A small hydraulic unit has an oil-filled housing bolted to a valve block. This part seals the joint between them.

- Both faces are 60 × 80 mm; measure from their centre.
- A raised deck on the block stands into the housing. It is a cross, 50.8 × 70.8 mm over all: the upright is 26.8 mm wide, the crossbar 44.8 mm high at its ends, with edges sloping 2°. Outer corners have 2.4 mm radius, inner corners 7.6 mm.
- The housing's mouth has the same shape, 0.6 mm larger all round.
- Housing and block touch only on four corner pads, 12 × 13.5 mm with a 3 mm inner radius. Elsewhere the gap is 0.8 mm.
- Mineral oil inside, within 0.5 bar of room pressure; washing water outside.
- It must stay in place while the housing is fitted.
- 3,000 a year.

The pads set the gap at 0.8 mm, so the screws can't crush the seal. A 1 mm sheet is then squeezed by 20 %. Nitrile suits mineral oil, and a flat outline with no thickness detail can be cut on a steel-rule die.

The inner edge follows the deck with 0.1 mm of play all round, so the deck locates the gasket during assembly and it needs no holes or glue. The outer edge stays 0.2 mm off the pads, because rubber caught under a pad would hold the joint open. It also stops 0.5 mm inside the body's edge, which leaves the squeezed rubber somewhere to go. Between these edges the strip is about 3.6 to 4.3 mm wide, and wider only at its outer corners.

The part in CadQuery (millimetres):

```python
"""Gasket."""

from math import radians, tan
import cadquery as cq

BODY_W = 60
BODY_H = 80
LEAD = 0.5
LEDGE_DRAFT = 2
ROOM_MOUTH = (52, 72, 28, 46, 3, 7, 3)
GASKET_T = 1
PAD_W, PAD_H, PAD_R, PAD_PLAY = 12, 13.5, 3, 0.2  # corner pads that limit the gasket's squeeze
DECK_PLAY = 0.6
GASKET_PLAY = 0.1


def cross_corners(width, height, spine, ledges, spine_r, rebate_r, ledge_r):
    """Corners (u, v, radius) of a rectangle with a rebate for a screw in each corner."""
    rise = (width - spine) / 2 * tan(radians(LEDGE_DRAFT))
    quarter = [(width / 2, ledges / 2, ledge_r), (spine / 2, ledges / 2 + rise, rebate_r), (spine / 2, height / 2, spine_r)]
    half = quarter + [(-u, v, r) for u, v, r in reversed(quarter)]
    return half + [(-u, -v, r) for u, v, r in half]


def deck_corners(grow=0):
    """The housing's mouth, less the deck's play."""
    by = grow - DECK_PLAY
    *sizes, spine_r, rebate_r, ledge_r = ROOM_MOUTH
    return cross_corners(*[size + 2 * by for size in sizes], spine_r + by, rebate_r - by, ledge_r + by)


def gasket_corners():
    u, v = BODY_W / 2 - PAD_W - PAD_PLAY, BODY_H / 2 - PAD_H - PAD_PLAY
    quarter = [(BODY_W / 2 - LEAD, v, LEAD), (u, v, PAD_R + PAD_PLAY), (u, BODY_H / 2 - LEAD, LEAD)]
    half = quarter + [(-u, v, r) for u, v, r in reversed(quarter)]
    return half + [(-u, -v, r) for u, v, r in half]


def rounded(points, height):
    """A prism on a polygon through (u, v, radius)."""
    body = cq.Workplane("XY").polyline([(u, v) for u, v, _ in points]).close().extrude(height)
    for u, v, radius in points:
        body = body.edges(cq.selectors.NearestToPointSelector((u, v, height / 2))).fillet(radius)
    return body


gasket = rounded(gasket_corners(), GASKET_T).cut(rounded(deck_corners(GASKET_PLAY), GASKET_T))

result = gasket
```
